A toy quadcopter, of which 150,000 are built a year, holds its height by a pressure sensor, 2.5 x 2 x 0.95 mm, with a tiny vent in its lid. Propeller gusts must not reach that vent directly, yet the still air pressure must. The sensor stands on a circuit board; above it, the frame has a cup 4.6 mm square with 1 mm corner radii, whose roof is 3 mm and whose mouth 1.4 mm above the board, and the part has to stay in this cup while the frame is turned over and lowered on the board.

Open-cell foam lets pressure through but slows a gust, so a small block of it over the sensor is enough. Adhesive could close the vent, so the foam is bare and has to be held by its shape.

It is cut 5 mm square for the 4.6 mm cup. The 0.4 mm of squeeze keeps it in place while the frame is handled. Its thickness of 3 mm just fills the height from board to roof. Over the sensor it is pressed by 0.95 mm, about a third, so it lies close round the lid without loading the solder joints much.

The 1 mm corners match the cup. The block is stamped from sheet with a steel-rule die.

The model, in FreeCAD:

```python
"""Barometer pad."""

import FreeCAD as App
import Part
from FreeCAD import Vector

PAD_CORNER = 1
BARO_PAD = 5
BARO_PAD_T = 3


def pad(length, width, thickness):
    box = Part.makeBox(length, width, thickness, Vector(-length / 2, -width / 2, 0))
    corners = [
        e
        for e in box.Edges
        if abs(e.Vertexes[0].Z - e.Vertexes[-1].Z) > thickness / 2
    ]
    return box.makeFillet(PAD_CORNER, corners)


def make_barometer_pad():
    return pad(BARO_PAD, BARO_PAD, BARO_PAD_T)


result = make_barometer_pad()
Part.show(result)
```
